A servo in a drone's left wing is reached through an opening in the lower skin, from x = 444 to 491 mm outboard of the middle plane and y = -55 to 1, with 4 mm corners on its inboard side and a seat 0.9 mm deep; this part closes it flush with the curved surface. Four 2.2 mm screws hold it at x = 448.5 and 486, y = -3.5 and -51. The servo's shaft points outboard from (x, y) = (483.5, -18), 12 mm above the skin, and its arm, 2.5 mm thick and about 6 wide, occupies x = 485 to 487.5 and swings 19° each way through the cover. Air loads are slight, and 120 pieces cover a year.

The cover must continue the wing's surface, which is all but flat here: it is hollow by 0.15 mm over the cover's 56 mm, and the taper twists it by 0.1 mm. A flat 0.8 mm sheet, cut out and drilled, would do as well. I sinter the cover in PA12 all the same, on its edge, since the wing's panels are made that way too and it then needs no second process. It is a 0.8 mm shell; the screws draw it down the last 0.1 mm to the bottom of its seat, so that it lies that much under the skin before paint. A gap of 0.3 mm all round allows for paint and print error.

The arm passes the skin 12 mm from its axis. At 19° it moves 4 mm there, and half its width adds 3, so it needs 7 mm each way. The slot is 18 mm long and gives 9. Across the arm it is 3.6 mm wide, about half a millimetre more at each face, which keeps the hole in the wing small.

The screw holes are 2.4 mm and square to the surface; the heads stand on the skin, since 0.8 mm has no depth to sink them.

The model, in CadQuery:

```python
"""Left servo cover, in its place on the drone: drawn for the right wing, then mirrored to negative x.

y runs forward from midway between the lift rotors, and z up."""

import math
import cadquery as cq

WING_CAMBER = 0.045
WING_ROOT, WING_CREASE = 112, 971
WING = [(WING_ROOT, 86.5, -146.5, 31, 201, 186.5), (WING_CREASE, 39, -117, 20.5, 205.5, 201)]
SKIN = 0.8
SEAM = 0.3
SCREW_HOLE = 2.4
PANEL_JOINT = 491
SERVO_COVER = [(444, -55), (PANEL_JOINT, 1)]
SERVO_COVER_SCREWS = [(x, y) for x in (448.5, 486) for y in (-3.5, -51)]
WING_SERVO = (PANEL_JOINT - 7.5, -18, 207)
ARM_TOP = 4


def row_at(rows, station):
    """The row at any station, on the straight line through the two given ones."""
    first, last = rows
    t = (station - first[0]) / (last[0] - first[0])
    return tuple(a + (b - a) * t for a, b in zip(first, last))


def foil_point(row, u, side, camber=0.0, depth=0.0):
    """(y, height) at the share u of the chord, on the upper (1) or lower (-1) side of a NACA four-digit section, depth under its skin."""
    _, le, te, thick, le_z, te_z = row

    def skin(v):
        half = 5 * thick * (0.2969 * math.sqrt(v) - 0.126 * v - 0.3516 * v ** 2 + 0.2843 * v ** 3 - 0.1036 * v ** 4) + 0.45 * v
        arch = camber * (le - te) * (1 - ((v - 0.45) / (0.45 if v < 0.45 else 0.55)) ** 2)
        return cq.Vector(le + (te - le) * v, le_z + (te_z - le_z) * v + arch + side * half)

    way = (skin(min(u + 1e-4, 1)) - skin(max(u - 1e-4, 0))).normalized()
    point = skin(u) + cq.Vector(-way.y, way.x) * (side * depth)
    return point.x, point.y


def foil(row, camber=0.0, depth=0.0, span=(0, 1)):
    """The outline of a section over a span of its chord."""
    first, last = map(math.sqrt, span)
    shares = [(first + (last - first) * k / 12) ** 2 for k in range(13)]
    upper, lower = ([cq.Vector(row[0], *foil_point(row, u, side, camber, depth)) for u in shares] for side in (1, -1))

    def way(a, b, c):
        return (b - a) * 2 - (c - a) / 2

    starts, ends = [way(*upper[:3]), way(*lower[:3])], [cq.Edge.makeLine(upper[-1], lower[-1])]
    if first:
        ends.append(cq.Edge.makeLine(upper[0], lower[0]))
    else:
        upper[0] = lower[0] = (upper[0] + lower[0]) / 2
        starts = [(upper[1] - lower[1]) / 2, (lower[1] - upper[1]) / 2]
    sides = [
        cq.Edge.makeSpline(points, tangents=[start, way(*points[:-4:-1]) * -1], parameters=list(range(13)), scale=False)
        for points, start in zip((upper, lower), starts)
    ]
    return cq.Wire.assembleEdges([*sides, *ends])


def wing(depth=0.0):
    rows = [row_at(WING, WING_ROOT - 1), row_at(WING, WING_CREASE + 1)] if depth else WING
    span = (0.012, 0.94) if depth else (0, 1)
    return cq.Solid.makeLoft([foil(row, WING_CAMBER, depth, span) for row in rows])


def on_skin(body, x, y):
    """The plane that touches a body where a ray from below meets it."""
    inside = cq.Edge.makeLine(cq.Vector(x, y, 180), cq.Vector(x, y, 205)).intersect(body)
    point = cq.Vector(min((v.toTuple() for v in inside.Vertices()), key=lambda p: p[2]))
    face = body.facesIntersectedByLine((x, y, 0), (0, 0, 1))[0]
    return cq.Plane(origin=point, normal=face.normalAt(point))


def make_right_servo_cover():
    outer = wing()
    (x0, y0), (x1, y1) = SERVO_COVER
    cover = (
        cq.Workplane("XY", origin=(x0 + SEAM, y0 + SEAM, 185))
        .box(x1 - x0 - 2 * SEAM, y1 - y0 - 2 * SEAM, 19, centered=False)
        .edges("|Z and <X")
        .fillet(4 - SEAM)
        .intersect(cq.Workplane(obj=outer))
        .cut(cq.Workplane(obj=wing(SKIN)))
    )

    x, y, _ = WING_SERVO
    arm_slot = cq.Workplane("XY", origin=(x + 1, y, 180)).box(ARM_TOP - 0.4, 18, 25, centered=(False, True, False))
    cover = cover.cut(arm_slot)

    for at in SERVO_COVER_SCREWS:
        cover = cover.cut(cq.Workplane(on_skin(outer, *at)).circle(SCREW_HOLE / 2).extrude(4, both=True))
    return cover


result = make_right_servo_cover().mirror("YZ")
```
